This is the rigid core of a robotic index finger's first link, which bends 85° at the knuckle and 92° at a middle joint 46.5 mm further on. From the knuckle's axis (z along the finger, y to the back), flexible hinge strips 1.2 mm thick lie on it, centred on y 0, with ribs 1.4 mm wide and 1.5 mm high at z 5.2 and 41.3, the far one broken for its middle 9.4 mm; the knuckle's strip has a round-ended slot along its middle, 3.4 mm wide between centres at z 5.2 and 23.5 and 6.4 mm wide from there to a centre at z 31.5; two 0.7 mm tendons at x ±3.2 run in at y -5.6 and out at y -1.9; a 19 mm wide cover is held by an M2 screw at z 23.5; and return springs end on an M1.4 screw at z 5.2 and in a loop at z 31.5. A soft pad is cast on the palm side from z 11.3 to 35.5 and takes 20 N at its middle while the tendons pull 50 N together; 150 are needed a year, for indoor use.

The tendons load this link along its length, so I print it in PLA lying down, with the layers running the same way.

Both ends are bevelled at 45° on the palm side, starting close to the hinges, which leaves room to bend. Grooves 1.2 mm wide squeeze the 1.4 mm ribs by 0.2 mm. The far groove is broken for 9.2 mm in the middle, where the tendon bores pass close beneath.

A raised strip stands through the hinge strip and holds it sideways. It carries a stud for the spring screw, a 6.6 mm boss for the M2 insert, and a 2 mm pin that leans 15° away from the joint, so the spring's loop stays down.

The bores are 1.4 mm wide, with 6 mm bends and rounded mouths, so the tendon meets no sharp edge. At the knuckle end they dip into a ridge under the pad, 9.6 mm wide at its root. Its flanks lean out 15°, which locks the pad on without relying on a bond.

The part in build123d (millimetres):

```python
"""Index proximal phalanx."""

from collections import namedtuple
from functools import cache
from math import cos, dist, pi, radians, sin, tan
from build123d import *

SUB, AND = Mode.SUBTRACT, Mode.INTERSECT
FIT = 0.2  # room between printed pieces
TIGHT = 0.2  # how much a ligament is squeezed by its grooves, studs and covers
INSERT_D, INSERT_L = 3, 4  # heat-set insert M2
SPRING_PILOT = 1.15
TENDON_BORE = 1.4
BORE_BEND_R = 6
LIP_R = 1
FUNNEL_D = 2.8  # the mouths at the knuckle end flare all round, to this width
Finger = namedtuple("Finger", "name fan proximal distal belly knuckle_bend joint_bend strands depth actuator")
INDEX = Finger("Index", 4, 46.5, 46, 12.6, 75, 84, (-3.2, 3.2), 5.6, 3)
FINGER_W, KNUCKLE_H, JOINT_H, END_DEPTH = 19, 11.5, 8.3, 9.2
MITRE_GAP, MITRE_LAND = 1.3, 0.5  # from a hinge to where the bevels start, and their blunt edge
PAD_DEPTH, PAD_FROM, PAD_TO, PAD_R = 4.6, 11.3, 11, 5
RIDGE_W = 9.6
RIDGE_DEPTH = 7.2
DOVETAIL = 15
EXIT_DEPTH = 1.9
EXIT_BEND = 7.5  # so far before the middle joint the bore levels out
LIG_T = 1.2
FACE = LIG_T / 2
RIB_AT, RIB_W, RIB_H, BEAD_W = 5.2, 1.4, 1.5, 1
KEY_GAP = 9.2  # before a middle joint the key rib is broken where the bores pass
BOSS_BACK = 23
BOSS_D = 6.6
BOSS_TOP = 2.5
ISLAND_TOP = 1.4
POST_D = 2
POST_Y = 4
POST_TOP = 5.8
POST_LEAN = 15
JOINT_POST_AT = 15  # from the middle joint back to its spring's post; the spring pulls 2.3 N with the joint straight, 3.7 N with it shut
SHOULDER_D, SHOULDER_TOP = 4.2, POST_Y - 0.4  # the loop lies on it
HOOK_AT = RIB_AT
HOOK_D = 3.6
HOOK_TOP = 2.6
HOOK_HEAD = 3.9
RING_POINTS = 28


def ring(n_front, n_back):
    """Points round a unit superellipse, from the middle of its back: 2 is an ellipse, 5 nearly square."""
    points = []
    for k in range(RING_POINTS):
        t = pi / 2 + 2 * pi * k / RING_POINTS
        n = n_back if sin(t) > 0 else n_front
        r = (abs(cos(t)) ** n + abs(sin(t)) ** n) ** (-1 / n)
        points.append((r * cos(t), r * sin(t)))
    return points


def blend(places, values, at):
    """A smooth curve through the values that never overshoots them."""
    at = min(max(at, places[0]), places[-1])
    rates = [(v - u) / (b - a) for a, b, u, v in zip(places, places[1:], values, values[1:])]
    slopes = [rates[0], *(2 * p * q / (p + q) if p * q > 0 else 0 for p, q in zip(rates, rates[1:])), rates[-1]]
    k = max(i for i in range(len(rates)) if places[i] <= at)
    h = places[k + 1] - places[k]
    t = (at - places[k]) / h
    return (1 - t) ** 2 * ((1 + 2 * t) * values[k] + t * h * slopes[k]) + t * t * ((3 - 2 * t) * values[k + 1] + (t - 1) * h * slopes[k + 1])


def outline(points):
    return Wire([Edge.make_spline(points + points[:1], parameters=list(range(len(points) + 1)))])


def skin(rows, section, count):
    """A loft through sections at even steps along the rows."""
    run = [0]
    for a, b in zip(rows, rows[1:]):
        run.append(run[-1] + dist(a, b))
    even = [[blend(run, column, run[-1] * k / (count - 1)) for column in zip(*rows)] for k in range(count)]
    return Solid.make_loft([outline(section(*row)) for row in even])


def point(frame, *xyz):
    return (frame * Pos(*xyz)).position


def bore(a, b, d):
    """A round bar from a to b."""
    a, b = Vector(a), Vector(b)
    return Solid.make_cylinder(d / 2, (b - a).length, Plane(a, z_dir=b - a))


def slab(x0, x1, y0, y1, z0, z1):
    return Solid.make_box(x1 - x0, y1 - y0, z1 - z0, Plane((x0, y0, z0)))


def upright(x, z, y0, y1, d):
    """A boss or a hole along y."""
    return bore((x, y0, z), (x, y1, z), d)


def plan(y):
    """The sketch plane at y, with x and z as its axes; it faces the palm side."""
    return Plane.XZ.offset(-y)


def channel(points, run_out=2, bend_r=BORE_BEND_R):
    """A tendon's bore through these points, with round bends, carried on past both ends."""
    path = [Vector(p) for p in points]
    path[0] += (path[0] - path[1]).normalized() * run_out
    path[-1] += (path[-1] - path[-2]).normalized() * run_out
    if len(path) == 2:
        return bore(*path, TENDON_BORE)
    with BuildPart() as way:
        with BuildLine() as line:
            FilletPolyline(*path, radius=bend_r)
        with BuildSketch(Plane(path[0], z_dir=path[1] - path[0])):
            Circle(TENDON_BORE / 2)
        sweep(path=line.line)
    return way.part


Mouth = namedtuple("Mouth", "plane lip bevel r")


def mouth(inner, outer, turn, on_bevel, bevel, r=LIP_R):
    """Where a bore that runs from inner to outer opens in a bevel, and its tendon turns. In its plane x leaves the bore and y is the side that the tendon bears on."""
    inner, turn, bevel = Vector(inner), Vector(turn), Vector(bevel)
    way = (Vector(outer) - inner).normalized()
    plane = Plane(inner + way * ((Vector(on_bevel) - inner).dot(bevel) / way.dot(bevel)), x_dir=way, z_dir=way.cross(turn))
    out, across = Vector(bevel.dot(way), bevel.dot(plane.y_dir)).normalized(), TENDON_BORE / 2 + r - 0.03
    return Mouth(plane, Vector(-(r + out.Y * across) / out.X, across), out, r)


def lip(mouth):
    """What a mouth loses so that its bore blends into the bevel."""
    with BuildPart() as relief:
        with BuildSketch(mouth.plane):
            Polygon((mouth.lip.X, 0), mouth.bevel * 0.3, mouth.lip + mouth.bevel * (mouth.r + 0.3), mouth.lip, align=None)
            with Locations(mouth.lip):
                Circle(mouth.r, mode=SUB)
        extrude(amount=TENDON_BORE / 2 - 0.1, both=True)
    return relief.part


def funnel(mouth):
    """What a mouth loses to flare all round, with its lip's radius."""
    centre = mouth.lip + Vector(0.1, -0.05)
    with BuildPart() as flare:
        with BuildSketch(mouth.plane):
            with Locations((centre.X, 0)):
                Rectangle(3 * FUNNEL_D, FUNNEL_D / 2, align=(Align.MIN, Align.MIN))
            with Locations(centre):
                Circle(mouth.r, mode=SUB)
        revolve(axis=Axis(mouth.plane.origin, mouth.plane.x_dir))
    return flare.part


def mitre(z, way, angle=45, gap=MITRE_GAP):
    """What a link loses on the palm side of the hinge at z; it lies towards way from there."""
    land, far = ((-FACE - depth, z + way * (gap + depth / tan(radians(angle)))) for depth in (MITRE_LAND, 20))
    with BuildPart() as wedge:
        with BuildSketch(Plane.YZ):
            Polygon((0, z - way * 20), (0, land[1]), land, far, (far[0], z - way * 20), align=None)
        extrude(amount=30, both=True)
    return wedge.part


def rib(z, width, groove=False):
    """A ligament's key rib with the bead behind it that its cover squeezes, or the groove that the rib is pressed into."""
    with BuildPart() as key:
        with BuildSketch(Plane.YZ):
            with Locations((-FACE, z)):
                SlotOverall(2 * (RIB_H + FIT * groove), RIB_W - TIGHT * groove)
            Rectangle(2 * (FACE + RIB_H + 1), 200, align=(Align.MAX, Align.CENTER), mode=AND)
            if not groove:
                with Locations((0, z)):
                    Rectangle(FACE + TIGHT, BEAD_W, align=(Align.MIN, Align.CENTER))
        extrude(amount=width / 2, both=True)
    return key.part


def key_gap(z, room=0, width=KEY_GAP):
    """The middle of a key rib, where the tendon passes close under the ligament before a middle joint."""
    return slab(-width / 2 - room, width / 2 + room, -FACE - 2 * RIB_H, -FACE, z - RIB_W, z + RIB_W)


def spring_post(z):
    """The short pin on a spring's shoulder; it leans away from the hinge, so that the spring's loop stays down."""
    with BuildPart() as post:
        with BuildSketch(plan(SHOULDER_TOP)):
            with Locations((0, z + (POST_Y - SHOULDER_TOP) * tan(radians(POST_LEAN)))):
                Circle(POST_D / 2)
        extrude(amount=(POST_TOP - SHOULDER_TOP) / cos(radians(POST_LEAN)), dir=point(Rot(-POST_LEAN, 0, 0), 0, 1, 0))
    return post.part


def hook_pilot(z, top=HOOK_TOP):
    return upright(0, z, HOOK_HEAD - 5.6, top, SPRING_PILOT)


def ridge(width, root, depth):
    """The section of the dovetail that keys a pad to its link."""
    tip = width / 2 + (depth - root) * tan(radians(DOVETAIL))
    with BuildSketch() as face:
        Polygon((width / 2, 0), (-width / 2, 0), (-width / 2, -root), (-tip, -depth), (tip, -depth), (width / 2, -root), align=None)
        fillet(face.vertices().group_by(Axis.Y)[0], 0.6)
    return face.sketch


def proximal_way(finger, x):
    return [Vector(x, -finger.depth, RIB_AT), *(Vector(x, -EXIT_DEPTH, finger.proximal - short) for short in (EXIT_BEND, MITRE_GAP))]


def proximal_mouths(finger, x):
    near, bend, far = proximal_way(finger, x)
    return [mouth(bend, near, (0, -1, 0), (0, -FACE, MITRE_GAP), (0, -1, -1)), mouth(bend, far, (0, -1, 0), (0, -FACE, finger.proximal - MITRE_GAP), (0, -1, 1))]


def link_section(z, half, mid, back, front):
    return [(half * c, mid + s * (back - mid if s > 0 else front + mid), z) for c, s in ring(2.8, 2.6)]


@cache
def proximal_skin(finger):
    length, half = finger.proximal, FINGER_W / 2
    rows = [(z, half - 0.1 * z / length, 0, KNUCKLE_H + (JOINT_H - KNUCKLE_H) * z / length, front) for z, front in
            [(0, END_DEPTH), (PAD_FROM - 2, END_DEPTH + 0.7), (0.48 * length, finger.belly), (length - PAD_TO + 1.5, END_DEPTH + 0.4), (length, END_DEPTH)]]
    return skin(rows, link_section, 14)


@cache
def pad_room(z0, z1, core_end):
    """The part of a link that is urethane: all beyond the pad's depth, less the ridge that keys it and carries the tendon."""
    with BuildPart() as room:
        with BuildSketch(Plane.YZ):
            with BuildLine():
                FilletPolyline((-16, z0), (-PAD_DEPTH, z0), (-PAD_DEPTH, z1), (-16, z1), radius=3.5, close=True)
            make_face()
        extrude(amount=FINGER_W, both=True)
        with BuildSketch(plan(0)):
            with Locations((0, (z0 + z1) / 2)):
                RectangleRounded(FINGER_W + FIT, z1 - z0, PAD_R)
        extrude(amount=20, mode=AND)
        with BuildSketch(Plane.XY.offset(z0 - 1)):
            add(ridge(RIDGE_W, PAD_DEPTH, RIDGE_DEPTH))
        extrude(amount=core_end - z0 + 1, mode=SUB)
    return room.part


def proximal_pad_room(finger):
    return pad_room(PAD_FROM, finger.proximal - PAD_TO, finger.proximal)


def island(finger, room=0):
    """The raised strip on a proximal phalanx that carries one spring's stud, the cover's boss and the other spring's post."""
    boss, post = finger.proximal - BOSS_BACK, finger.proximal - JOINT_POST_AT
    with BuildSketch() as face:
        for near, far, width in ((HOOK_AT, boss, HOOK_D), (boss, post, BOSS_D)):
            with Locations((0, (near + far) / 2)):
                SlotCenterToCenter(far - near, width + room, rotation=90)
    return face.sketch


@cache
def proximal_blank(finger):
    with BuildPart() as blank:
        add(proximal_skin(finger))
        split(bisect_by=plan(-FACE))
        add([mitre(0, 1), mitre(finger.proximal, -1)], mode=SUB)
    return blank.part


@cache
def make_proximal(finger):
    length, post = finger.proximal, finger.proximal - JOINT_POST_AT
    with BuildPart() as phalanx:
        add(proximal_blank(finger))
        add(proximal_pad_room(finger), mode=SUB)
        add([rib(RIB_AT, 2 * FINGER_W, groove=True), rib(length - RIB_AT, 2 * FINGER_W, groove=True) - key_gap(length - RIB_AT)], mode=SUB)
        with BuildSketch(plan(ISLAND_TOP)):
            add(island(finger))
        extrude(amount=ISLAND_TOP + FACE + RIB_H + 2 * FIT)
        add([upright(0, HOOK_AT, ISLAND_TOP, HOOK_TOP, HOOK_D), upright(0, length - BOSS_BACK, ISLAND_TOP, BOSS_TOP, BOSS_D)])
        add([upright(0, post, ISLAND_TOP, SHOULDER_TOP, SHOULDER_D), spring_post(post)])
        add([upright(0, length - BOSS_BACK, BOSS_TOP - INSERT_L - 1, BOSS_TOP, INSERT_D), hook_pilot(HOOK_AT)], mode=SUB)
        for x in finger.strands:
            add(channel(proximal_way(finger, x)), mode=SUB)
            add([lip(m) for m in proximal_mouths(finger, x)], mode=SUB)
            add(funnel(proximal_mouths(finger, x)[0]), mode=SUB)
    return phalanx.part


result = make_proximal(INDEX)
```
